In a skateboard truck, a round-ended metal stub rocks in a round-bottomed aluminium socket as the rider leans. Your part lines that socket so that metal never touches metal.

Measure from the common ball centre. The stub is 12 mm across with a full round end. The socket is 15.88 mm across, also with a full round end, and its rim lies 4 mm above the centre. Outside the rim a dish starts at 20 mm across and widens upward. The stub tilts up to 12.4° to either side of the socket's axis.

A hard landing presses the stub in with 3.2 kN for a moment. The part has to stay put in the socket when the truck is taken apart, and cover the rim. Expect grit, rain and 40,000 pieces a year.

Something thin, tough and slightly yielding has to sit between two metal faces, so I injection mould it in TPU. The landing puts 3,200 N on the ball's 113 mm², about 28 MPa. The lining is trapped on both sides, but that pressure needs testing.

The outside is 16.18 mm, 0.3 over the socket, so it grips without glue. The inside matches the 12 mm stub, which leaves an even wall of about 2.1 mm as moulded.

From the ball's centre outward the mouth opens at 14° a side, a little more than the 12.4° that the stub tilts. At full tilt the stub presses into the wall by about 0.14 mm and doesn't lever on the edge. The wall at the socket's rim is still 1.1 mm there. A collar 19 mm across and 1 mm thick covers the rim, stops the cup at its depth and fits inside the 20 mm dish. The open mouth also lets the moulding core draw straight out.

The part in FreeCAD (millimetres):

```python
"""Pivot cup."""

import math

import FreeCAD as App
import Part
from FreeCAD import Vector

SOCKET_D, SOCKET_DEPTH = 15.88, 4  # 5/8 in; depth to the ball's centre
SOCKET_GRIP, SOCKET_FLARE = 0.3, 14  # the pivot cup's oversize, and the angle at which its mouth opens for the stub to rock
COLLAR_D, COLLAR_T = 19, 1  # the pivot cup's collar covers the socket's rim
STUB_D = 12


def make_bullet(diameter, length):
    """A round-ended pin, its ball's centre at the origin."""
    radius = diameter / 2
    ball = Part.makeSphere(radius, Vector(0, 0, 0), Vector(0, 0, 1), -90, 0, 360)
    return ball.fuse(Part.makeCylinder(radius, length)).removeSplitter()


collar = Part.makeCylinder(COLLAR_D / 2, COLLAR_T, Vector(0, 0, SOCKET_DEPTH))
mouth_h = SOCKET_DEPTH + COLLAR_T
mouth = Part.makeCone(STUB_D / 2, STUB_D / 2 + mouth_h * math.tan(math.radians(SOCKET_FLARE)), mouth_h)

cup = (
    make_bullet(SOCKET_D + SOCKET_GRIP, SOCKET_DEPTH)
    .fuse(collar)
    .cut(make_bullet(STUB_D, SOCKET_DEPTH))
    .cut(mouth)
    .removeSplitter()
)

result = cup
Part.show(result)
```
